Rain runs off a drone's landing pad along a flat trough, 96 mm wide at its ends. One fixing screw stands in the middle of each end and has to be covered, yet stay reachable for service.

- Screw centre: 28 mm in from the pad's end face, on the trough's centreline.
- Its well is 10 mm wide at the top; the screw's head lies 9.8 mm below the trough's floor.
- The pad gets a recess that follows the cap with 0.3 mm of play, as deep as the cap is thick.
- The cap must not dam the water.
- It comes off by hand, without tools.
- Outdoors in full sun, −20 to 40 °C.
- 20,000 a year.

To let water pass, the cap lies flush in its recess. A plain flat piece does that, die-cut from 2 mm EPDM sheet, which stands sun and frost and bends enough to be lifted at an edge.

It measures 22 × 24 mm, with corners rounded to 4 mm. The rounding leaves no sharp tips to curl up. It sits off centre over the screw, reaching 7 mm inward and 15 mm toward the pad's end. The narrowest land beside the well is then about 2 mm, and some 430 mm² remain for the adhesive, most of it on the outer side. The outline is symmetrical, so the same piece fits both ends either way round.

CAD program (build123d, mm):

```python
"""Trough cap."""

import math
from functools import cache
from build123d import *

Z = Vector(0, 0, 1)
PLANES = {"x": (Plane.YZ, 1), "y": (Plane.XZ, -1), "z": (Plane.XY, 1)}


def slope(degrees):
    return math.tan(math.radians(degrees))


def oblong(w, h, at=(0, 0)):
    return [(at[0] + a * w / 2, at[1] + b * h / 2) for a, b in ((-1, -1), (1, -1), (1, 1), (-1, 1))]


def inset(points, by):
    """The polygon with every edge moved inward."""
    corners = [Vector(*p) for p in points]
    turn = math.copysign(1, sum(a.cross(b).Z for a, b in zip(corners, corners[1:] + corners[:1])))
    moved = []
    for a, b, c in zip(corners[-1:] + corners, corners, corners[1:] + corners[:1]):
        m, n = Z.cross(b - a).normalized() * turn, Z.cross(c - b).normalized() * turn
        moved.append(tuple(b + (m + n) * (by / (1 + m.dot(n))))[:2])
    return moved


def outline(points, r=0):
    face = Face(Wire.make_polygon([(*p, 0) for p in points]))
    return face.fillet_2d(r, face.vertices()) if r else face


def prism(axis, points, a, b, r=0, draft=0):
    """A polygon (x y, x z or y z) drawn out along the third axis from a to b; with draft it narrows toward b."""
    plane, way = PLANES[axis]
    first, last, lean = plane.offset(way * a), plane.offset(way * b), abs(b - a) * slope(draft)
    if draft and not r:
        near, far = [first.from_local_coords(p) for p in points], [last.from_local_coords(p) for p in inset(points, lean)]
        sides = [(near[k - 1], near[k], far[k], far[k - 1]) for k in range(len(points))]
        return Solid(Shell([Face(Wire.make_polygon(corners)) for corners in (near, far, *sides)]))
    straight = Solid.extrude(first * outline(points, r), last.origin - first.origin)
    return straight.draft(straight.faces().sort_by(Axis(first.origin, plane.z_dir))[1:-1], Plane(first.origin, z_dir=last.origin - first.origin), draft) if draft else straight


TROUGH_CAP, CAP_T = oblong(22, 24), 2


@cache
def make_trough_cap():
    with BuildPart() as cap:
        add(prism("z", TROUGH_CAP, 0, CAP_T, 4))
    return cap.part


result = make_trough_cap()
```
